Design the turning body of an air-operated collet chuck: 800 a year, 3,500 rpm, coolant outside, oiled air to 0.7 MPa inside. Heights start at its rear joint face, angles at a cover screw.

- **Rear cover:** spigot 63.01 x 6.5 mm; O-ring 70 x 2. Four M4 screws and, at 45° to them, four M5 mounting screws with 8.5 mm heads share an 82 mm circle; a 4 mm dowel sits there at 67.5°. Closing air enters notches at 100° and 280°, radius 25 to 34.8.
- **Piston:** 63 mm bore, front face at 15.5, stroke 2.5. Two opposite 4 mm pins on a 43 mm circle stop it turning.
- **Sleeve:** 28.994 mm, slides through the front; O-ring cord 1.5.
- **Bearings:** 45 x 58 x 7, rear faces at 26 and 49.
- **Stationary ring:** bore 45.019, air grooves at 38 (closing) and 44 (opening); skirt bore 64 from 24.5.
- **Nose cap:** seats at 59, four M3 on 37 mm.

One piece must hold the cylinder, sleeve guide and bearing seats in line, so I turn it from 42CrMo4 bar, induction harden the neck and grind both bores in one holding from the rear, then the neck on a mandrel in the sleeve's bore.

The cylinder ends at 18 mm, which stops the piston after 2.5 mm. The flange is 95 mm: the 82 mm circle, 10 mm head recesses and 1.5 mm of edge.

Opening air takes two short drillings from the neck to the front chamber. Closing air takes two long ones, crosses a 6 mm web and comes down 2.2 mm holes to the cover's notches. These holes leave 1.15 mm of wall to the cylinder, 0.85 mm at its grinding relief. Threads at the open ends take plugs.

The sleeve's bore is 29 mm. Beside the pins it is relieved to 30 mm, because their press fit could close it on the sleeve. That leaves 30.5 mm of guide, not counting the 2 mm seal groove. The bearing seats are 45.005 mm and the neck between them 44.995 mm, so the rear bearing passes freely there.

CAD program (CadQuery, mm):

```python
"""Body. The rotor: flange with the cylinder in it, and the neck that carries the air ring and guides the sleeve. Heights here start 12 mm behind the brief's joint face, at the back of the rear cover."""

import math
import cadquery as cq

EDGE = 0.5  # chamfer of outer edges and pilots
BREAK = 0.3  # chamfer of holes and small edges
LEAD, LEAD_LENGTH = 0.5, 1.2  # lead-in that a seal passes, radial and axial
RELIEF, RELIEF_WIDTH = 0.3, 1.1  # grinding relief at a shoulder
DRILL_ANGLE = 118
PITCH = {3: 0.5, 4: 0.7, 5: 0.8}  # ISO metric coarse
CLEARANCE = {3: 3.4, 4: 4.5, 5: 5.5}
FLANGE_D = 95
FLANGE_TOP = 36  # M5 x 40 mounting screws then reach 9.5 out of the 12 mm rear cover, into the lathe's spindle adaptor
BOLT, BOLT_CIRCLE, BOLT_TURN = 5, 82, 45
BOLT_SINK_D, BOLT_SINK = 10, 5.5
SEAM = 12
COVER_SCREW = 4
COVER_SCREW_THREAD = 10
DOWEL_TURN = 67.5
SLEEVE_D = 29
CYLINDER_D = 63
CEILING = 30
PIN_D = 4
PIN_SEAT = 4.5
PIN_CIRCLE = 43
PIN_TURN = 55
PIN_PRESS = 0.01
PIN_PILOT_D = 3.8
PIN_PILOT_DEPTH = 5.1
GUIDE_RELIEF_D, GUIDE_BOTTOM = 30, 38  # the neck's bore stands back beside the pins, whose press fit would close it on the sleeve
GLAND, GLAND_WIDTH = 1.25, 2  # for a 1.5 cord
SLEEVE_SEAL_Z = 66
REBATE_D = 74
REBATE_DEPTH = 1.6
BEARING_BORE = 45
BEARING_WIDTH = 7
REAR_BEARING, FRONT_BEARING = 38, 61  # their lower faces
BEARING_PRESS = 0.005  # k5 on the neck and K5 in the ring, each ground to its measured bearing
NECK_SEAT_D = BEARING_BORE + BEARING_PRESS
JOURNAL_D = BEARING_BORE - BEARING_PRESS  # between the seats, so that the rear bearing passes it freely
SHOULDER_D, NECK_TOP = 48.5, 71
LIP_D, MAZE_GAP = 63, 0.5  # labyrinths: the ring's lip runs in the cap's skirt, and a step of the flange in the ring's skirt
STEP_TOP = REAR_BEARING - MAZE_GAP
OPEN_Z, CLOSE_Z = 56, 50  # ports A and B
AIR_D, AIR_CIRCLE, OPEN_TURN, CLOSE_TURN = 2.5, 38, 10, 100
WEB_Z, TRANSFER_D, TRANSFER_CIRCLE = 33, 2.2, 67.5  # port B's air passes over the piston and down beside it
NECK_PLUG = 4
RIM_PLUG = 3
PLUG_THREAD = 5.5
NOSE_SCREW = 3
NOSE_SCREW_THREAD = 7
NOSE_CIRCLE = 37
NOSE_TURN = -15


def turned(*points):
    """A round piece, from the corners of its half section as (diameter, height)."""
    return (
        cq.Workplane("XZ")
        .polyline([(d / 2, z) for d, z in points])
        .close()
        .revolve(360, (0, 0, 0), (0, 1, 0))
    )


def band(d0, d1, z0, width):
    """A groove or a plain ring."""
    return turned((d0, z0), (d1, z0), (d1, z0 + width), (d0, z0 + width))


def point_length(d):
    """How far a drill's point reaches beyond its full diameter."""
    return d / 2 / math.tan(math.radians(DRILL_ANGLE / 2))


def tap_drill(thread):
    return thread - PITCH[thread]


def drilled_depth(thread_depth, pitch):
    """A blind thread is drilled three pitches deeper."""
    return thread_depth + 3 * pitch


def hole(*steps, mouth=0):
    """A drilled hole that goes down from z = 0 in steps of (diameter, depth), with a chamfer at its mouth."""
    first, (last, end) = steps[0][0], steps[-1]
    corners, top = [(0, 0), (first + 2 * mouth, 0)], mouth
    for d, depth in steps:
        corners += [(d, -top), (d, -depth)]
        top = depth
    return turned(*dict.fromkeys(corners), (0, -end - point_length(last)))


def tapped(thread, depth, drilled=None, mouth=0):
    """A blind metric thread with its tap drill's hole."""
    return hole((thread, depth), (tap_drill(thread), drilled or drilled_depth(depth, PITCH[thread])), mouth=mouth)


def around(circle, z, turn, count, down=False):
    """Places on a pitch circle, looking up the bore or down it."""
    return [
        cq.Location((0, 0, 0), (0, 0, 1), turn + 360 * i / count)
        * cq.Location((circle / 2, 0, z), (1, 0, 0), 180 if down else 0)
        for i in range(count)
    ]


def radial(r, z, turn, count=1):
    """Places at radius r that look away from the bore."""
    return [place * cq.Location((0, 0, 0), (0, 1, 0), 90) for place in around(2 * r, z, turn, count)]


def drill(part, tool, places):
    """The part with the same hole cut at each of the places."""
    for place in places:
        part = part.cut(tool.val().moved(place))
    return part


# Flange with the labyrinth's step, bearing shoulder, journal and both bearing seats
body = turned(
    (0, SEAM), (FLANGE_D - 2 * EDGE, SEAM), (FLANGE_D, SEAM + EDGE), (FLANGE_D, FLANGE_TOP - EDGE), (FLANGE_D - 2 * EDGE, FLANGE_TOP),
    (LIP_D, FLANGE_TOP), (LIP_D, STEP_TOP - BREAK), (LIP_D - 2 * BREAK, STEP_TOP), (SHOULDER_D, STEP_TOP), (SHOULDER_D, REAR_BEARING),
    (JOURNAL_D, REAR_BEARING), (JOURNAL_D, NECK_TOP - EDGE), (JOURNAL_D - 2 * EDGE, NECK_TOP), (0, NECK_TOP))
for z in (REAR_BEARING, FRONT_BEARING):
    body = body.union(band(0, NECK_SEAT_D, z, BEARING_WIDTH))
body = body.cut(band(BEARING_BORE - 2 * RELIEF, SHOULDER_D, REAR_BEARING, RELIEF_WIDTH))

# Rebate for the cover's seal, cylinder, and the sleeve's bore with its relief and seal groove
body = body.cut(turned(
    (0, SEAM), (REBATE_D, SEAM), (REBATE_D, SEAM + REBATE_DEPTH), (CYLINDER_D + 2 * LEAD, SEAM + REBATE_DEPTH),
    (CYLINDER_D, SEAM + REBATE_DEPTH + LEAD_LENGTH), (CYLINDER_D, CEILING), (GUIDE_RELIEF_D + 2 * BREAK, CEILING),
    (GUIDE_RELIEF_D, CEILING + BREAK), (GUIDE_RELIEF_D, GUIDE_BOTTOM - EDGE), (SLEEVE_D, GUIDE_BOTTOM),
    (SLEEVE_D, NECK_TOP - EDGE), (SLEEVE_D + 2 * EDGE, NECK_TOP), (0, NECK_TOP)))
body = body.cut(band(0, CYLINDER_D + 2 * RELIEF, CEILING - RELIEF_WIDTH, RELIEF_WIDTH))
body = body.cut(band(0, SLEEVE_D + 2 * GLAND, SLEEVE_SEAL_Z - GLAND_WIDTH / 2, GLAND_WIDTH))

# Mounting holes, threads for cap and cover, seats of the guide pins and the cover's dowel
body = drill(
    body,
    hole((BOLT_SINK_D, BOLT_SINK), (CLEARANCE[BOLT], FLANGE_TOP), mouth=BREAK),
    around(BOLT_CIRCLE, FLANGE_TOP, BOLT_TURN, 4))
body = drill(
    body,
    tapped(NOSE_SCREW, NOSE_SCREW_THREAD, mouth=BREAK),
    around(NOSE_CIRCLE, NECK_TOP, NOSE_TURN, 4))
body = drill(
    body,
    tapped(COVER_SCREW, COVER_SCREW_THREAD, mouth=BREAK),
    around(BOLT_CIRCLE, SEAM, 0, 4, down=True))
body = drill(
    body,
    hole((PIN_D - PIN_PRESS, PIN_SEAT), (PIN_PILOT_D, PIN_PILOT_DEPTH), mouth=BREAK),
    around(PIN_CIRCLE, CEILING, PIN_TURN, 2, down=True) + around(BOLT_CIRCLE, SEAM, DOWEL_TURN, 1, down=True))

# Cross holes under both feed grooves
body = drill(
    body,
    hole((AIR_D, (JOURNAL_D - AIR_CIRCLE) / 2 + EDGE)),
    radial(JOURNAL_D / 2 + EDGE, OPEN_Z, OPEN_TURN, 2) + radial(JOURNAL_D / 2 + EDGE, CLOSE_Z, CLOSE_TURN, 2))

# Port A: short drillings down to the chamber ahead of the piston
body = drill(
    body,
    hole((AIR_D, OPEN_Z + AIR_D / 2 - CEILING)),
    around(AIR_CIRCLE, CEILING, OPEN_TURN, 2, down=True))

# Port B: long drillings, out through the web, and down beside the cylinder
body = drill(
    body,
    tapped(NECK_PLUG, PLUG_THREAD, NECK_TOP - WEB_Z + EDGE, BREAK),
    around(AIR_CIRCLE, NECK_TOP, CLOSE_TURN, 2))
body = drill(
    body,
    tapped(RIM_PLUG, PLUG_THREAD, (FLANGE_D - AIR_CIRCLE) / 2),
    radial(FLANGE_D / 2, WEB_Z, CLOSE_TURN, 2))
body = drill(
    body,
    hole((TRANSFER_D, WEB_Z - SEAM)),
    around(TRANSFER_CIRCLE, SEAM, CLOSE_TURN, 2, down=True))

result = body
```
